This hub joins an 80 mm m6 shaft with a 22 × 14 mm key to a rubber ring, and carries a brake disc; 300 are needed a year. Measured from its inner face, a partner hub stands 8 ± 2.5 mm away and its ten claws, between 172 and 264 mm diameter, reach 21 mm in, while the ring, 170 to 268 mm in diameter and 61 mm wide, fills the 18.5 mm spaces between opposing claws and has a bead 282 mm in diameter and 8 mm thick in the gap. The disc has a 216 mm H7 bore, a 16 mm web and a 316 mm opening round the hub; it bears 51.5 mm from the inner face, held by ten M16 × 35 screws with 2 mm washers on a 260 mm circle, and the hub carries shocks of 10,000 Nm or braking of 9,800 Nm.

The key decides the material. At 10,000 Nm its flank sees about 277 MPa over a 150 mm hub, so I use ductile iron GJS-600, which yields at about 340 in a wall this thick.

Ten claws and ten pockets would be slow to mill, so they are sand cast to size with 1.5° of draft and R2.5 edges for the rubber. The pockets are 30 mm deep, which leaves 9 mm between their floors and the partner's claw tips for the ring's web. A recess 4 mm deep keeps the bead from being pinched.

The 295 mm flange passes inside the disc's opening with 10.5 mm all round. A turned step of 215.9 mm centres the disc, and the 214 mm boss lets it slide on freely. The screw holes are drilled 33 mm deep, and only 21.5 mm of iron lies behind a pocket, so each hole sits behind a claw. A radial M16 thread over the keyway takes a set screw that bears on the key.

CAD program (CadQuery, mm):

```python
"""Disc hub."""

from math import radians, sin, tan
import cadquery as cq

FLANGE_D = 295
FLANGE_T = 52
BOSS_D = 214
HUB_L = 150
GAP = 8
CHAMFER = 1
BORE_D = 80  # H7, for an m6 shaft; bored to order
KEYWAY_W = 22  # DIN 6885-1, P9, for a full-length key 22 x 14 that comes with the shaft
KEYWAY_TO = BORE_D / 2 + 5.4
CLAWS = 10  # on each hub, with a buffer on either side
STEP = 180 / CLAWS  # degrees from one buffer to the next
CLAW_ID, CLAW_OD, CLAW_H = 172, 264, 29
CLAW_FILLET, TIP_ROUND = 2, 4
EDGE_ROUND = 2.5  # of every edge that the rubber meets, and the claws' lead-in
CLAW_SPACE = 18.5  # between the flanks of the two hubs
POCKET_ID, POCKET_OD, POCKET_DEPTH = 164, 276, 30
POCKET_CORNER, POCKET_FILLET = 4, 3
RECESS_ID, RECESS_OD, RECESS_DEPTH = 154, 286, 4  # room for the bead, and the facing tool's run-out
DRAFT = 1.5  # of cast and moulded flanks
SLOPE = tan(radians(DRAFT))
SHOULDER = FLANGE_T - 0.5  # faced back for the disc
DISC_BORE = 216  # passes freely over the boss
SEAT_D, SEAT_L = DISC_BORE - 0.1, 17  # a short step centres the disc, H7/f8
SEAT_LEAD = 3  # cone from the boss up to the seat
SEAT_FILLET = 1.5
DISC_ROOT = [(SEAT_D / 2, SHOULDER), (SEAT_D / 2, SHOULDER + SEAT_L), (BOSS_D / 2, SHOULDER + SEAT_L + SEAT_LEAD)]
BOLTS, BOLT_CIRCLE = CLAWS, 260  # each hole runs into the solid iron behind a claw
BOLT_D = 16
BOLT_PITCH = 2
TAP_DEPTH, DRILL_DEPTH = 24, 33  # 1.5 d of thread, and run-out to DIN 76-1
SET_D = 16
DISC_SET_Z = 124  # a bit socket passes the disc either way round
SET_HOLE, SET_HOLE_DEPTH = 17.5, 35  # clearance above the thread
DRILL_POINT = 118


def corners(*places):
    """Selects the vertices of a sketch that lie at these places."""
    nearest = [cq.selectors.NearestToPointSelector((*place, 0)) for place in places]
    return sum(nearest[1:], nearest[0])


def sector(grow):
    """The room between the middles of two buffers, wider by `grow` on each flank."""
    half = radians(STEP / 2)
    apex = -grow / sin(half)
    side = (FLANGE_D / 2 - apex) * tan(half)
    return [(apex, 0), (FLANGE_D / 2, -side), (FLANGE_D / 2, side), (apex, 0)]


def pockets():
    """What the sand leaves open: each pocket, and the room between the claws above it."""
    above = CLAW_H + GAP
    flare = above * SLOPE
    mouth = (
        cq.Sketch()
        .circle(POCKET_OD / 2 + flare)
        .circle(POCKET_ID / 2 - flare, mode="s")
        .polygon(sector(CLAW_SPACE / 2 + flare - GAP / 2 * SLOPE), angle=STEP, mode="i")
        .vertices()
        .fillet(POCKET_CORNER + flare)
        .reset()
    )
    pocket = (
        cq.Workplane("XY", origin=(0, 0, -above))
        .placeSketch(mouth)
        .extrude(above + POCKET_DEPTH, taper=DRAFT)
        .faces(">Z")
        .edges()
        .fillet(POCKET_FILLET)
    )
    return cq.Compound.makeCompound(
        [pocket.rotate((0, 0, 0), (0, 0, 1), 2 * STEP * i).val() for i in range(CLAWS)]
    )


def hub_section(root, corner):
    """A hub's section in (radius, z), with the cast recess and claws in its face."""
    bore, boss, rim, shoulder = BORE_D / 2, BOSS_D / 2, FLANGE_D / 2, root[0][1]
    inner, outer, above = CLAW_ID / 2, CLAW_OD / 2, CLAW_H + RECESS_DEPTH
    lean = above * SLOPE
    lip = RECESS_DEPTH * SLOPE
    ends = [(boss, HUB_L), (bore, HUB_L), (bore, 0), (rim, 0), (rim, shoulder)]
    floor = [(RECESS_ID / 2, RECESS_DEPTH), (RECESS_OD / 2, RECESS_DEPTH)]
    foot = [(outer, RECESS_DEPTH), (inner, RECESS_DEPTH)]
    tip = [(inner + lean, -CLAW_H), (outer - lean, -CLAW_H)]
    outline = [
        root[-1],
        *ends[:3],
        (RECESS_ID / 2 - lip, 0),
        floor[0],
        foot[1],
        *tip,
        foot[0],
        floor[1],
        (RECESS_OD / 2 + lip, 0),
        *ends[3:],
        *root,
    ]
    return (
        cq.Sketch()
        .polygon(outline)
        .vertices(corners(*floor, *foot))
        .fillet(CLAW_FILLET)
        .reset()
        .vertices(corners(*tip))
        .fillet(TIP_ROUND)
        .reset()
        .vertices(corners(root[0]))
        .fillet(corner)
        .reset()
        .vertices(corners(*ends))
        .chamfer(CHAMFER)
        .reset()
    )


def claw_body(section):
    """A hub's section revolved, with the pockets in its face."""
    room = pockets()
    body = cq.Workplane("XZ").placeSketch(section).revolve(360, (0, 0, 0), (0, 1, 0)).cut(room)

    def at_mouth(edge):
        middle = edge.positionAt(0.5)
        return middle.z < RECESS_DEPTH + 1 and cq.Vertex.makeVertex(*middle.toTuple()).distance(room) < 1e-3

    # Each pocket's mouth runs over the sides and tips of its two claws
    return body.edges().filter(at_mouth).fillet(EDGE_ROUND)


def claw_hub(section, set_z):
    """What both hubs share: claws, pockets, keyway and the set screw's hole."""
    keyway = cq.Workplane("XY").box(KEYWAY_TO, KEYWAY_W, HUB_L, centered=(False, True, False))
    return (
        claw_body(section)
        .cut(keyway)
        .copyWorkplane(cq.Workplane("YZ", origin=(BOSS_D / 2, 0, set_z)))
        .hole(SET_HOLE, SET_HOLE_DEPTH)
        .copyWorkplane(cq.Workplane("YZ", origin=(BOSS_D / 2 - SET_HOLE_DEPTH, 0, set_z)))
        .cskHole(SET_D, SET_HOLE, DRILL_POINT, (BOSS_D - BORE_D) / 2 - SET_HOLE_DEPTH)
    )


drill = (BOLT_D - BOLT_PITCH) / 2
bolt_hole = (
    cq.Workplane("XZ")
    .polyline([
        (0, 0),
        (BOLT_D / 2, 0),
        (BOLT_D / 2, -TAP_DEPTH),
        (drill, -TAP_DEPTH),
        (drill, -DRILL_DEPTH),
        (0, -DRILL_DEPTH - drill / tan(radians(DRILL_POINT / 2))),
    ])
    .close()
    .revolve(360, (0, 0, 0), (0, 1, 0))
    .val()
)

result = (
    claw_hub(hub_section(DISC_ROOT, SEAT_FILLET), DISC_SET_Z)
    .copyWorkplane(cq.Workplane("XY", origin=(0, 0, SHOULDER)))
    .polarArray(BOLT_CIRCLE / 2, 0, 360, BOLTS)
    .cutEach(lambda loc: bolt_hole.moved(loc), True)
)
```
